A two-wheeled cat toy of 80 g leans back on a small roller under its belly, and nods onto another as it brakes. Design the one roller for both places.

It turns on a fixed steel pin, 1.5 mm across, parallel to the wheel axle. The rear pin is 2.0 above the floor and that roller normally touches down. The front pin is 3.5 up. Each slot in the shell is 3.3 wide, with a radius of 2.3 round the pin.

The floor passes at 0.9 m/s. The rear roller carries 0.1 N in level running and may take the whole 0.8 N for a moment at the start. Expect hair and dust, and no oil. 400,000 a year.

The rear pin's height sets the diameter at 4.0 mm, which leaves 0.3 to the slot all round. At 0.9 m/s so small a roller turns at about 4,300 rpm, dry, on steel. That asks for acetal, which slides well without grease. The bearing pressure is only 0.1 / (1.5 × 2.5) = 0.03 MPa.

The bore is 1.65, for 0.15 of running play, with a small chamfer at one end to find the pin.

The width is 2.5 in a 3.3 slot. Of the 0.8 left over, 0.5 is for the stub of the moulding gate on a side face and 0.15 at each side is play. A wider roller could rub on its gate mark.

Both rims are rounded by 0.3, so that the roller doesn't dig in when the toy turns on the spot.

The model, in CadQuery:

```python
"""Roller. Z runs along the pin, level with the floor; z = 0 is the side face with the bore's chamfer."""

import cadquery as cq

ROOT_R = 0.3  # rounding of both rims
PLAY = 0.15  # running play on a diameter, and end play at each side
ROLLER_D = 4.0
ROLLER_W = 2.5
PIN_D = 1.5

roller = (
    cq.Workplane("XY")
    .circle(ROLLER_D / 2)
    .extrude(ROLLER_W)
    .edges("%CIRCLE")
    .fillet(ROOT_R)
    .faces(">Z")
    .workplane(origin=(0, 0, ROLLER_W))
    .hole(PIN_D + PLAY)
    .faces("<Z")
    .edges(cq.selectors.RadiusNthSelector(0))
    .chamfer(0.2)
)

result = roller
```
